At the bottom of an air filter, a hand-turned stem lets water out under up to 16 bar, and the fixed part around it, 60,000 a year, must hold the bowl and its guard together. Heights count from the bowl's inner floor, flat to 28.8 mm across: below it come an 18.5 mm hole, recessed 22 mm wide and 1.2 mm deep for an 18 x 1.5 mm O-ring, and the guard's M18 x 1 thread from -3.5 to -13; the part goes in through the bowl. The stem has an M8 thread, a 6 x 1.5 mm ring at -0.4 sealing in 8.4 mm, a cross hole at -3.5 into a 3 mm bore, and an 8 x 1.5 mm ring at -7 sealing in 10.4 mm; it drops 3.1 mm to open, between its grip stopping at -12.5 and an 11 mm clip at 14.6, at -10 to 60 °C.

Access is only from inside the bowl, so the collar ends at the top in a 13 mm hexagon for a long socket. Its 25 mm flange covers the O-ring's recess and clamps the bowl to the guard as the M18 thread pulls down. Pressure helps, pushing the collar on to its seat.

Acetal doesn't rust in standing water and lets the stem turn easily. Moulding forms both threads and the stepped bore.

From the top, the bore has 7 mm of M8 thread, an 8.4 mm throat down to -1.6 mm, then a cone to 10.4 mm. Lowered by 3.1 mm, the upper ring leaves the throat and water passes; the lower ring stays sealed.

Two 2.2 mm inlets give 7.6 mm² against at most 7.1 mm² in the stem. Their lower edge is 1.5 mm above the bowl's floor, so little water stays behind. The hexagon's top, at 11.5 mm, stops the clip.

The part in OpenSCAD (millimetres):

```openscad
// Drain collar. The drain's body. Origin: the flange's underside. A socket screws it from inside the bowl into the guard, and it holds the two together.

$fn = 96;

DRAIN_COLLAR_D = 18;
M8 = 8;
LEAD_IN = 0.5;
DRAIN_COLLAR_L = 12.5;
DRAIN_FLANGE_D = 25;
DRAIN_FLANGE_T = 2;
DRAIN_AF = 13;
DRAIN_TOP = 11.5;
THROAT_D = 8.4;
THROAT_TOP = 4.5;
THROAT_END = -1.6;
BARREL_D = 10.4;
BARREL_TOP = -3.3;
INLET_AT = 2.6;
CROSS_D = 2.2;
eps = 0.01;

r = DRAIN_COLLAR_D / 2;
flange = DRAIN_FLANGE_D / 2;
throat = THROAT_D / 2;
barrel = BARREL_D / 2;
end = -DRAIN_COLLAR_L;

module hexagon(across_flats, height, taper = 0) {
    cylinder(h = height,
             r1 = across_flats / 2 / cos(30),
             r2 = (across_flats / 2 - height * tan(taper)) / cos(30),
             $fn = 6);
}

// The collar's two inlets, cut as one hole right across.
module cross_hole(level) {
    translate([0, 0, level])
        rotate([90, 0, 0])
            cylinder(h = 2 * DRAIN_FLANGE_D, d = CROSS_D, center = true);
}

module body() {
    rim = 0.6;
    draft = 0.03;
    lean = atan(draft / DRAIN_FLANGE_T);
    rim_x = flange - draft + rim * draft / DRAIN_FLANGE_T - rim / cos(lean);
    rim_z = DRAIN_FLANGE_T - rim;
    steps = 24;

    rotate_extrude()
        polygon(concat(
            [[0, DRAIN_FLANGE_T]],
            [for (i = [0 : steps])
                let (a = 90 + (lean - 90) * i / steps)
                [rim_x + rim * cos(a), rim_z + rim * sin(a)]],
            [[flange, 0], [r, 0], [r, end + LEAD_IN], [r - LEAD_IN, end], [0, end]]
        ));
}

module bore() {
    rotate_extrude()
        polygon([
            [0, DRAIN_TOP + eps],
            [M8 / 2, DRAIN_TOP + eps],
            [M8 / 2, THROAT_TOP],
            [throat - 0.05, THROAT_TOP],
            [throat + 0.01, THROAT_END],
            [barrel - 0.03, BARREL_TOP],
            [barrel + 0.05, end + 1],
            [barrel + 0.5, end],
            [barrel + 0.5, end - eps],
            [0, end - eps]
        ]);
}

difference() {
    union() {
        body();
        hexagon(DRAIN_AF, DRAIN_TOP, taper = 0.5);
    }
    bore();
    cross_hole(INLET_AT);
}
```
